Please design the first reduction gear behind a toy robot's motor. It turns on a fixed 2 mm steel pin at about 2,900 rpm and passes on 0.003 N m at most.

Heights start at the boss below it; the boss above leaves 5.5 mm in all.
- Input: an acetal pinion, module 0.5, 8 teeth, profile shift +0.4, 9.9 mm away, at height −0.3 to 3.1. Reduce 4 to 1.
- Output: an acetal gear, module 0.5, 40 teeth, shift −0.4, 12.4 mm away, at height 3.4 to 5.0. Reduce 4 to 1 again.
- That gear carries a smaller pinion, 7.2 mm across, below height 3.4. Keep clear of it.

Both centre distances are 0.1 mm short on purpose, since the load pushes the gears apart by their play on the pins. The box is greased and closed. Yearly need: 180,000.

Two reductions of 4 to 1 call for 32 teeth on the input side and 10 on the output side, moulded in one piece so that nothing can slip between them. Both mates are acetal, so this gear is nylon: unlike plastics wear each other less.

The 32-tooth wheel is 2.2 mm wide and 16.6 mm across, with a shift of −0.4 to match its pinion. It passes the neighbour's small pinion with 0.5 mm to spare.

The 10-tooth pinion is 3.1 mm long and covers its mate's full width. A shift of +0.4 all but avoids undercut at so few teeth and leaves 0.9 mm of wall between root and bore. The tooth force is only 0.003 N m/2.5 mm = 1.2 N.

The 2.15 mm bore runs on the pin, and the total length of 5.3 mm leaves 0.2 mm of end play.

The model, in CadQuery:

```python
"""First gear."""

import math
import cadquery as cq


def polar(radius, degrees, x=0.0, y=0.0):
    return x + radius * math.cos(math.radians(degrees)), y + radius * math.sin(math.radians(degrees))


MODULE, DEDENDUM = 0.5, 1.4
PINION_THINNING, WHEEL_THINNING = 0.05, 0.13
FIRST_WHEEL = (32, -0.4)
FIRST_PINION = (10, 0.4)
GEAR_BASE = 71.8
GEAR_TOP = 77.1
FIRST_WHEEL_WIDE = 2.2
PIN_BORE = 2.15


def toothed(gear, z0, z1):
    """A 20 degree involute spur gear, with a tooth on +x."""
    count, shift = gear
    addendum, thinning = (0.88, PINION_THINNING) if count < 14 else (1, WHEEL_THINNING)
    pitch_r, angle = MODULE * count / 2, math.radians(20)
    base_r, root_r, tip_r = pitch_r * math.cos(angle), pitch_r + MODULE * (shift - DEDENDUM), pitch_r + MODULE * (shift + addendum)
    thick = MODULE * (math.pi / 2 + 2 * shift * math.tan(angle)) - thinning

    def half(r):
        rolled = math.acos(min(base_r / r, 1))
        return math.degrees(thick / (2 * pitch_r) + math.tan(angle) - angle - math.tan(rolled) + rolled)

    foot = max(base_r, root_r + 0.1)
    flank = (foot, 0.6 * foot + 0.4 * tip_r, tip_r)
    outline = cq.Workplane("XY", origin=(0, 0, z0 - GEAR_BASE)).moveTo(*polar(root_r, -half(root_r)))
    for k in range(count):
        up, down = ([polar(r, k * 360 / count + side * half(r)) for r in flank] for side in (-1, 1))
        outline = (
            outline.lineTo(*up[0])
            .threePointArc(up[1], up[2])
            .lineTo(*down[2])
            .threePointArc(down[1], down[0])
            .lineTo(*polar(root_r, k * 360 / count + half(root_r)))
        )
        if k < count - 1:
            outline = outline.lineTo(*polar(root_r, (k + 1) * 360 / count - half(root_r)))
    return outline.close().extrude(z1 - z0)


result = (
    toothed(FIRST_WHEEL, GEAR_BASE, GEAR_BASE + FIRST_WHEEL_WIDE)
    .union(toothed(FIRST_PINION, GEAR_BASE + FIRST_WHEEL_WIDE, GEAR_TOP))
    .cut(cq.Workplane("XY").circle(PIN_BORE / 2).extrude(GEAR_TOP - GEAR_BASE))
)
```
